A warehouse vehicle's aluminium drive wheel needs a tyre. The wheel's axis is 75 mm above smooth indoor concrete, which must not be marked. From the rim's outer face inward, the rim is 124 mm in diameter for 4 mm, then 137 mm for 31 mm, then 124 mm again for 4 mm. Twelve 4 mm holes run across the 137 mm part, on a 130 mm circle, open at both ends. The load is 500 N at up to 1.1 m/s, with torque peaks of 68 N m, and the tyre must neither creep round the rim nor come off sideways. It turns inside a 174 mm opening. The yearly number is 200.

Polyurethane wears slowly on concrete and doesn't mark it, and as TPU it can be moulded straight onto the rim. The rim lies in a two-part mould as an insert. The mould opens along the wheel's axis, so nothing is undercut.

The outside is 150 mm, which puts the axis at 75. That leaves 6.5 mm of tread over the crown. At both ends the material reaches down to 124 mm, and these 4 mm lips hold it against side forces. The width is 39 mm, flush with the rim's faces, with edges of R3.

The TPU also fills the twelve cross holes. If the bond let go, the peak torque would put 68 / 0.065 / 12 = 87 N on each plug. Each is sheared at both ends, over 2 × 12.6 mm², so it sees 3.5 MPa.

The model, in CadQuery:

```python
"""Tread. z = 0 is 1 mm outside the rim's outer face, and z points outward."""

import cadquery as cq

WHEEL_D = 150
WHEEL_W = 40
RIM_D = 124
RIM_FACE = -1
TREAD_EDGE = 3
CROWN_D, CROWN_IN = 137, 4  # the tread wraps over the rim's crown
ANCHOR_D, ANCHORS = 4, (130, 12)  # holes across the crown that the tread fills, so that it cannot creep round


def boss(d, z0, z1):
    """A cylinder between two heights."""
    return cq.Workplane("XY").workplane(offset=z0).circle(d / 2).extrude(z1 - z0)


def crown():
    """The rim under the tread."""
    near, far = RIM_FACE - CROWN_IN, CROWN_IN - WHEEL_W
    return boss(RIM_D, -WHEEL_W, RIM_FACE).union(boss(CROWN_D, far, near))


tread = boss(WHEEL_D, -WHEEL_W, RIM_FACE).edges("%CIRCLE").fillet(TREAD_EDGE).cut(crown())

anchor_d, anchor_count = ANCHORS
anchors = (
    cq.Workplane("XY")
    .workplane(offset=CROWN_IN - WHEEL_W)
    .polarArray(anchor_d / 2, 0, 360, anchor_count)
    .circle(ANCHOR_D / 2)
    .extrude(WHEEL_W + RIM_FACE - 2 * CROWN_IN)
)

result = tread.union(anchors)
```
